- Clothes on hangers hang from this part, across a two-door wardrobe cabinet.
- It lies in two open-topped sockets made for oval tube, 30 mm high and 15 mm wide. The sockets' end walls face each other 693 mm apart, and their cups reach 11 mm inward from there.
- It must drop in from above and lift out by hand, without tools.
- Load: 40 kg per metre, spread along it, about 271 N in all. Sag 3 mm at most.
- Steel hooks slide along it daily, in a heated bedroom.
- 1,000 a year.

The sockets fix the outside at 30 × 15 mm, with the long way upright, which is also the stiff way. What remains is material, wall and length.

I choose steel tube with a 1 mm wall, bought ready plated, so that hooks slide on a hard, bright surface and the shop only has to saw it. Its I is about 7,060 mm⁴. Under 271 N over 691 mm it sags 5 × 271 × 691³/(384 × 210,000 × 7,060) = 0.8 mm. The bending stress is 271 × 691/8/471 = 50 MPa, against a yield of 235, so a thicker wall would only add weight.

The length is 691 mm. That leaves 1 mm of play at each end, so the rail drops in without jamming, and 10 mm still lies in each cup. It has no holes: its weight and the sockets' lips keep it in place.

The model, in FreeCAD:

```python
"""Long hanging rail."""

import FreeCAD as App
import Part
from FreeCAD import Vector

BOARD = 16
DOOR_W, DOOR_GAP = 364, 3
WIDE = 2 * DOOR_W + DOOR_GAP
TUBE_H = 30
TUBE_W = 15
TUBE_WALL = 1
TUBE_PLAY = 1
SOCKET_T = 3


def tube_length(width):
    return width - 2 * (BOARD + SOCKET_T + TUBE_PLAY)


def slot_bar(height, width, length):
    x = -length / 2
    r = width / 2
    z = height / 2 - r
    wire = Part.Wire([
        Part.LineSegment(Vector(x, r, -z), Vector(x, r, z)).toShape(),
        Part.Arc(Vector(x, r, z), Vector(x, 0, z + r), Vector(x, -r, z)).toShape(),
        Part.LineSegment(Vector(x, -r, z), Vector(x, -r, -z)).toShape(),
        Part.Arc(Vector(x, -r, -z), Vector(x, 0, -z - r), Vector(x, r, -z)).toShape(),
    ])
    return Part.Face(wire).extrude(Vector(length, 0, 0))


width = WIDE

outer = slot_bar(TUBE_H, TUBE_W, tube_length(width))
inner = slot_bar(TUBE_H - 2 * TUBE_WALL, TUBE_W - 2 * TUBE_WALL, tube_length(width))

result = outer.cut(inner)
Part.show(result)
```
